A hand-fed roller track stands on upright legs 1,600 mm apart and needs diagonals so that it does not rock lengthwise when someone pushes totes along it. Allow 300 N of push, taken by one diagonal alone, in either direction.

The diagonals fit into hinged clips on the legs. The upper hinge point is 846 mm above the floor and the lower one 71 mm; they lie 1,510 mm apart horizontally. Each clip has a round socket of 30 mm bore that starts 20 mm from its hinge point and is 45 mm deep. The socket clamps on whatever is inside.

The track is carried in by hand and used in a dry hall. There are four diagonals to a track, 80 a year.

A diagonal held in hinged clips sees only pull and push, so a straight tube is enough. The sockets set its outside at 30 mm. Aluminium tube with a 2 mm wall is light to carry and comes as stock.

Buckling is the case to check. The push gives 300 / cos 27° = 337 N along the tube. With 17,300 mm⁴ over 1,697 mm between hinge points, it buckles at π² x 70,000 x 17,300 / 1,697² = 4,150 N, about twelve times as much.

The length is the hinge distance less 20 mm at each end: 1,657 mm. The tube then bottoms in both sockets and uses their full 45 mm of grip. Both ends are sawn square, with no holes, because the clips clamp on the plain outside.

The model, in build123d:

```python
"""Track brace."""

import math
from build123d import *

CUT = Mode.SUBTRACT
TUBE = 30
TUBE_WALL = 2
TRACK_BAY = 1600
BRACE_TOP, BRACE_FOOT, BRACE_OUT, BRACE_START = 846, 71, 45, 20
BRACE_L = int(math.hypot(BRACE_TOP - BRACE_FOOT, TRACK_BAY - 2 * BRACE_OUT)) - 2 * BRACE_START


def tube_section(d, wall):
    with BuildSketch() as section:
        Circle(d / 2)
        Circle(d / 2 - wall, mode=CUT)
    return section.sketch


length = BRACE_L

with BuildPart() as piece:
    extrude(tube_section(TUBE, TUBE_WALL), amount=length)

result = piece.part
```
